A round battery pack, 74 mm in diameter and 1.15 kg, slides into an acrylic tube with a 78 mm bore. I need something for its front end that centres it and takes up the play lengthwise, so that the pack neither rattles nor knocks the tube.

With both end caps on, 8 mm is left between the pack's flat front and the cap in front of it. The cap ends there in a ring, 62 mm inside and 79 mm outside. Within that ring sit the tube's vent plug and its 0.7 bar relief valve, the only ones it has, so gas from anywhere round the pack must be able to reach them. Lengths vary by some tenths from pack to pack. The part has to travel with the pack when that is drawn out for charging, through the whole tube. It stays dry. Five a year.

Play that differs from pack to pack calls for something soft, so this is a foam ring rather than a machined spacer. It is 10 mm thick and is squeezed to the 8 mm gap. The 2 mm of squeeze takes up the packs' tolerance and keeps pushing the pack toward the other end.

Its outside is 79 mm, 1 mm over the tube's bore, so it touches all round between the notches in its rim and centres the 74 mm pack, yet still slides. It also covers most of the cap's ring, so the push has a firm seat. The middle is open, 40 mm across.

A plain ring, stuck to the pack, touching the tube all round and lying on the cap's whole ring, would shut off the relief valve. Gas from a failing cell could be trapped behind it, and the pressure there would only push the pad on harder. So the rim has four evenly spaced notches, 10 mm wide and 14 mm deep. They end 25.5 mm from the axis, 5.5 mm inside the cap's ring, and leave 5.5 mm of foam round the middle hole. They also let air past while the pack slides.

Self-adhesive sheet sticks it to the pack's front, and it comes out with the pack. The outline, two circles and four notches, is laser cut from sheet; at five a year a cutting die would not pay.

The part in build123d (millimetres):

```python
"""Pack pad, drawn free. It centres the pack's front end, and presses the pack toward the tube's other end."""

from build123d import *

PAD_D = 79
PAD_BORE = 40
PAD_T = 10
NOTCHES = 4
NOTCH_W = 10
NOTCH_DEPTH = 14  # from the rim to well inside the cap's ring
UP = (0, 0, 1)


def spot(origin, z_dir=UP, x_dir=None):
    return Plane(origin, x_dir=x_dir, z_dir=z_dir).location


def turned(*corners):
    """The solid that an outline of (radius, z) corners sweeps about Z."""
    with BuildPart() as part:
        with BuildSketch(Plane.XZ):
            Polygon(*corners, align=None)
        revolve(axis=Axis.Z)
    return part.part


def drilled(holes):
    """What the drills and taps of these holes take away."""
    cuts = []
    for h in holes:
        r = h["d"] / 2
        mouth = [(h["tap"] / 2, -1), (h["tap"] / 2, h["tap_depth"]), (r, h["tap_depth"])] if "tap" in h else [(r, -1)]
        if "countersink" in h:
            mouth = [(h["countersink"] / 2 + 1, -1), (r, h["countersink"] / 2 - r)]
        cuts.append(spot(h["at"], h["along"]) * turned((0, -1), *mouth, (r, h["depth"]), (0, h["depth"] + 0.6 * r)))
    return cuts


def pad_outline():
    with BuildSketch() as pad:
        Circle(PAD_D / 2)
        Circle(PAD_BORE / 2, mode=Mode.SUBTRACT)
        with PolarLocations(PAD_D / 2, NOTCHES):  # they let gas from round the pack reach the relief valve
            Rectangle(2 * NOTCH_DEPTH, NOTCH_W, mode=Mode.SUBTRACT)
    return pad.sketch


outline = pad_outline()
thickness = PAD_T
holes = ()

with BuildPart() as part:
    extrude(outline, amount=thickness, dir=UP)
    if holes:
        add(drilled(holes), mode=Mode.SUBTRACT)

result = part.part
```
